The cover of a low delivery cart is one folded steel sheet, 1.9 thick: front wall, 45 degree slope, deck and rear wall. This part closes its right-hand side, as seen from the front, flush with the sheet's edge, and fixes the cover to the cart's floor plate.

Datum is the plate's top at mid-length. Inside, the end walls are 378.1 ahead and behind, and the deck is 175.4 up. The slope runs from 121.6 up at the front wall to the deck at 324.2 ahead; the bends have an inner radius of 2. Three ribs, 62 wide, end at this part under the deck, and each may bring down 500 N. M5 screws come up through the plate, 12.5 in from the outer face, at 330 and 110 ahead and 140 and 330 behind. A wheel housing stands 25 in. 400 a year, seen by customers.

It is one flat panel with a single flange at the bottom. The panel fits inside the folded sheet, with its corners rounded to the sheet's inner radius, so the seam runs along the edge and can be ground flush before coating.

DC01 sheet of 1.9, like the rest of the cover, welds without burning through one side first. It also carries the ribs: a strip 62 wide and 175 high buckles at about 2,400 N, against the 500 that a rib brings. Sheet of 1.2 would buckle at some 600.

The flange turns inward by 22, which leaves 3 to the wheel housing and room for the screws at 12.5. Its four 6.4 holes take pressed-in M5 nuts, so the cover is screwed on from below and no heads show outside.

The outline and holes are laser-cut, and one bend finishes it.

The model, in FreeCAD:

```python
"""Right side, as seen from the front. Fills the cover's profile; its outer face is x = 0, the front is toward -y, and z = 0 is the ground, 32.66 below the plate's top."""

import math
import FreeCAD as App
import Part
from FreeCAD import Vector

LENGTH, WIDTH, HEIGHT = 760, 530, 210
UNDERSIDE = 30
SLOPE = 55  # run and rise of the control panel
SKIN, SKIN_R = 1.9, 2  # 14 gauge: with its stiffeners the deck takes 100 kg on 200 x 200 at half of yield
PLATE = 2.66
END, SIDE, CREASE = LENGTH / 2, WIDTH / 2, HEIGHT - SLOPE
FLOOR, CEILING = UNDERSIDE + PLATE, HEIGHT - SKIN
SIDE_FLANGE = 22
COVER_SCREW_X, COVER_SCREW_Y = 252.5, (-330, -110, 140, 330)
CLINCH = {3: (6.3, 1.5, 4.2), 5: (8.7, 2, 6.4), 6: (11, 4, 8.7)}  # body diameter, height, shank


def rounded(points, radii):
    """Face of a polygon with a radius at each corner; 0 leaves the corner sharp."""
    corners = []
    for k, (p, r) in enumerate(zip(points, radii)):
        if r == 0:
            corners.append((p, p, p))
            continue
        back = (points[k - 1] - p).normalize()
        ahead = (points[(k + 1) % len(points)] - p).normalize()
        half = math.acos(back.dot(ahead)) / 2
        reach = r / math.tan(half)
        middle = p + (back + ahead).normalize() * (r / math.sin(half) - r)
        corners.append((p + back * reach, middle, p + ahead * reach))
    edges = []
    for k, (start, middle, end) in enumerate(corners):
        if radii[k] > 0:
            edges.append(Part.Arc(start, middle, end).toShape())
        edges.append(Part.LineSegment(end, corners[(k + 1) % len(corners)][0]).toShape())
    return Part.Face(Part.Wire(edges))


def folded(points, t, r):
    """Section of a bent sheet: one face runs through the points, and the metal lies to its left."""
    line = [Vector(x, 0, z) for x, z in points]
    ways = [(b - a).normalize() for a, b in zip(line, line[1:])]
    sides = [Vector(-w.z, 0, w.x) for w in ways]
    other = [p + (a + b) * (t / (1 + a.dot(b))) for p, a, b in zip(line, [sides[0], *sides], [*sides, sides[-1]])]
    left = [a.cross(b).y < 0 for a, b in zip(ways, ways[1:])]
    line_r = [0, *[r + t if turn else r for turn in left], 0]
    other_r = [0, *[r if turn else r + t for turn in left], 0]
    return rounded(line + other[::-1], line_r + other_r[::-1])


mitre = SKIN * math.tan(math.radians(22.5))
inside = END - SKIN

section = folded([(-SIDE_FLANGE, FLOOR), (0, FLOOR), (0, HEIGHT)], SKIN, SKIN_R)
side = section.translated(Vector(0, -END, 0)).extrude(Vector(0, 2 * END, 0))

outline = rounded(
    [
        Vector(0, -inside, 0),
        Vector(0, inside, 0),
        Vector(0, inside, CEILING),
        Vector(0, SLOPE - END + mitre, CEILING),
        Vector(0, -inside, CREASE - mitre),
    ],
    [0, 0, SKIN_R, SKIN_R, SKIN_R],
)
side = side.common(outline.extrude(Vector(-SIDE_FLANGE, 0, 0)))

for y in COVER_SCREW_Y:
    side = side.cut(Part.makeCylinder(CLINCH[5][2] / 2, SKIN, Vector(COVER_SCREW_X - SIDE, y, FLOOR)))

result = side.removeSplitter()
Part.show(result)
```
